This is the upright wall of a bee smoker's fire pot, 10,000 a year, heated to 250 °C outdoors. Measured from the bottom rim, with the lid's hinge at 0 degrees, 3 mm rivets hold flat bracket tabs, tangent to a 50 mm radius, at 145 and 215 degrees (heights 38 and 132 mm) and at 180 degrees (49.5 and 143.5 mm), and a hinge leaf at 0 degrees (86 and 98 mm). An air tube 15.7 mm across enters at 180 degrees, 21.3 mm up. A separate bottom is to be folded on without solder. The lid's ring, of 101.6 mm bore, comes down until its lower edge is 156 mm up and its top flange 172.5 mm up; pushed on with 40 N, it must seal and hold by itself.

Solder would fail at 250 °C, so the wall closes with a folded lock seam, 6 mm wide. It lies at 239 degrees, clear of every rivet and of the tube. The sheet is 0.46 mm hot-dip aluminised steel, DX53D+AS, pierced flat and then rolled to 100 mm diameter. Tin melts at 232 °C, so at 250 °C a tin coat would run and no longer surely keep rust off outdoors; the aluminium coat melts only above 570 °C. It can craze at the sharp folds, and the cut edges are bare, so a little rust may start there. Rivet holes are 3.2 mm and the tube's hole is 16.2 mm. The lower edge is flanged out and hooked up, to lock into the bottom's rim.

The mouth does the lid's work. It is sized to a cone of 3.5 degrees a side that reaches 101.6 mm diameter just where the ring's edge comes to rest. The slope, 0.06, is below the friction of the steel ring on the aluminium coat, so the ring wedges and stays. The last 1.5 mm turns in by a further 0.6 mm to lead the ring on. Up there the seam becomes a plain lap, pressed flush outside, so that it does not hold the ring off. A bead about 2.5 mm high, 152 mm up, stiffens the mouth. The wall ends at 169 mm, below the flange.

CAD program (OpenSCAD, mm):

```openscad
// Pot wall.

$fn = 96;
WALL_FN = 180;  // facets round the pot's axis
eps = 0.01;

TIN = 0.46;  // the wall's sheet, hot-dip aluminised steel
PLATE = 1.52;  // brackets and hinge leaves
PLATE_R = 1.6;  // their inside bend radius
RIVET_HOLE = 3.2;
BRACKET_X = [-30, -124];
TAB_ANGLE = 35;
TAB_RIVET = 8;
BRACE_BEND = 21;
BRACE_ANGLE = 52;
BRACE_TAB = 11;  // the bracket's tab at 180 degrees: its length
BRACE_EDGE = 4.5;  // its rivet's distance from its end
POT_R = 50;
POT_L = 169;
POT_CLEAR = 33;
BEAD_Z = 152;
BEAD_W = 6;
BEAD_H = 3.5;
BEAD_R = 1.8;
MOUTH_Z = 154.2;
MOUTH_TAPER = 3.5;  // the mouth is sized to a self-locking cone, on which the collar's hem wedges all round
LEAD_L = 1.5;
LEAD_IN = 0.6;  // its edge is turned in, and leads the collar on
SEAM_ANGLE = -121;
SEAM_W = 6;
SEAM_LINE = 0.5;
RIM_H = 4.2;
RIM_HOOK = 2;
TUBE_MOUTH = 8.5;  // radius
TUBE_TIP = 5.5;  // radius
TUBE_L = 62;  // length
TUBE_GAP = 19.5;  // air gap
TUBE_FLAT = 24;  // half angle of the flat
TUBE_HOLE = 16.2;
LID_Z = 172.5;
COLLAR_R = 50.8;
COLLAR_H = 16.5;
POT_LEAF_RIVETS = [86, 98];
TUBE_BACK = -BRACKET_X[0] - PLATE;  // the tube's flat lies on the lower bracket's web
TUBE_FLAT_COS = cos(TUBE_FLAT);
TUBE_HOLE_Z = TUBE_BACK - TUBE_FLAT_COS * (TUBE_MOUTH - (TUBE_MOUTH - TUBE_TIP) * (POT_CLEAR - TUBE_GAP) / TUBE_L);
KNEE = PLATE_R + PLATE;
HEM_Z = LID_Z - COLLAR_H + 1.5 * TIN;  // where the shut lid's hem lies on the mouth
BRACE_L = (POT_CLEAR - BRACE_BEND - KNEE) / cos(BRACE_ANGLE);
BRACE_RIVET = PLATE_R + BRACE_L * sin(BRACE_ANGLE) + BRACE_TAB - BRACE_EDGE;

// A place on a round wall, with z pointing outward.
module on_wall(angle, z) {
    rotate([0, 0, angle]) translate([POT_R, 0, z]) rotate([0, 90, 0]) children();
}

TAB_RIVETS = concat(
    [for (x = BRACKET_X, side = [-1, 1]) [180 + side * TAB_ANGLE, TAB_RIVET - x]],
    [for (x = BRACKET_X) [180, BRACE_RIVET - x]]
);
LEAF_RIVETS = [for (z = POT_LEAF_RIVETS) [0, z]];

function mouth_r(z) = COLLAR_R + (HEM_Z - z) * tan(MOUTH_TAPER);

BEADED = [
    [POT_R, BEAD_Z - BEAD_W / 2],
    [POT_R + BEAD_H, BEAD_Z],
    [mouth_r(MOUTH_Z), MOUTH_Z],
    [mouth_r(POT_L - LEAD_L), POT_L - LEAD_L],
    [mouth_r(POT_L) - LEAD_IN, POT_L]
];
LOCK = [RIM_H + 2 * TIN, BEAD_Z - BEAD_W / 2 - 1];  // the seam's hooks are notched away below and above

// The arc that rounds corner b of the path a, b, c.
function rounded(a, b, c, r) =
    let (
        u = (a - b) / norm(a - b),
        v = (c - b) / norm(c - b),
        half = acos(u * v) / 2,
        centre = b + (u + v) / norm(u + v) * r / sin(half),
        first = b + u * r / tan(half) - centre,
        from = atan2(first[1], first[0]),
        sweep = sign(cross(b - a, c - b)) * (180 - 2 * half),
        n = ceil(abs(sweep) / 10)
    )
    [for (i = [0:n]) centre + r * [cos(from + sweep * i / n), sin(from + sweep * i / n)]];

// The wall's outer skin from start to its edge, with its bends rounded.
function skin(start) =
    let (path = concat([[POT_R, start]], BEADED), last = len(path) - 1)
    concat(
        [path[0]],
        [for (i = [1:last - 1]) for (p = rounded(path[i - 1], path[i], path[i + 1], BEAD_R)) p],
        [path[last]]
    );

// The wall from start to its edge, between two distances from its outer skin.
// A cutter runs on over the edge.
module wall_section(inside, outside, start, over = 0) {
    edge = BEADED[len(BEADED) - 1];
    points = concat(skin(start), over > 0 ? [edge + [0, over]] : []);
    polygon(concat(
        [for (p = points) p + [inside, 0]],
        [for (i = [len(points) - 1:-1:0]) points[i] + [outside, 0]]
    ));
}

// A part of a seam, by plies outward from the wall's skin and height. Its corners are drawn square.
module plies(corners) {
    polygon([for (c = corners) [POT_R + c[0] * TIN, c[1]]]);
}

// A section revolved about the pot's axis, from a start angle.
module turn(arc = 360, start = 0) {
    rotate([0, 0, start]) rotate_extrude(angle = arc, $fn = WALL_FN) children();
}

seam = SEAM_W / POT_R * 180 / PI;
line = SEAM_LINE / POT_R * 180 / PI;

module hook() {
    plies([
        [0, TIN], [2, TIN], [2, 2.5 * TIN + RIM_HOOK],
        [1, 2.5 * TIN + RIM_HOOK], [1, 2 * TIN], [0, 2 * TIN]
    ]);
}

// lock seam; its folds are drawn solid
module lock() {
    plies([[-2, LOCK[0]], [2, LOCK[0]], [2, LOCK[1]], [-2, LOCK[1]]]);
}

module lap() {
    wall_section(-2 * TIN, -TIN / 2, LOCK[1]);  // it runs on as a plain lap, pressed flush outside
}

difference() {
    union() {
        turn() {
            wall_section(-TIN, 0, TIN);
            hook();  // hooked into the bottom's rim
        }
        turn(seam, SEAM_ANGLE - seam / 2) {
            lock();
            lap();
        }
    }

    // the lap's edge
    turn(line, SEAM_ANGLE + seam / 2 - 2 * line)
        wall_section(-TIN, TIN, LOCK[1], over = eps);

    for (at = concat(TAB_RIVETS, LEAF_RIVETS))
        on_wall(at[0], at[1]) cylinder(d = RIVET_HOLE, h = 4 * PLATE, center = true);
    on_wall(180, TUBE_HOLE_Z) cylinder(d = TUBE_HOLE, h = 8, center = true);
}
```
